Between two posts on the side of a lift's standing platform, someone could slip through at thigh height. A rail is needed there, centred 620 mm above the floor, in line with another rail that meets the front post from the opposite side. The posts are 31.75 mm square and 325.4 mm apart, face to face, and the rail may not stand proud of them. A person leaning out loads it with 500 N at mid-length. The place is indoors and dry, and the yearly quantity is 400.

Over such a short span the load is mild: 500 N in the middle of 325 mm gives at most 41 N·m. Square tube of 31.75 mm with a 1.6 mm wall has a section modulus of about 1,800 mm³, so the stress is 23 MPa, and mild steel S235 is plenty.

The tube's size comes from the posts. At the same width its faces are flush with theirs, which leaves no ledge to catch clothing. The thin wall saves weight on a platform that has to be lifted.

It is sawn square to 325.4 mm and welded between the posts, which also close its ends. It needs no holes or bends.

The part in CadQuery (millimetres):

```python
"""Far mid rail."""

import cadquery as cq

IN = 25.4
TUBE = 1.25 * IN
LIGHT = 1.6
DECK_X = 445
FAR_POST_X = 72
SHORT_POST_X = DECK_X - TUBE / 2
length = SHORT_POST_X - FAR_POST_X - TUBE
w = TUBE
h = TUBE
wall = LIGHT

bore = (
    cq.Workplane("YZ")
    .rect(w - 2 * wall, h - 2 * wall)
    .extrude(length)
    .edges("|X")
    .fillet(1)
)

result = (
    cq.Workplane("YZ")
    .rect(w, h)
    .extrude(length)
    .edges("|X")
    .fillet(wall + 1)
    .cut(bore)
)
```
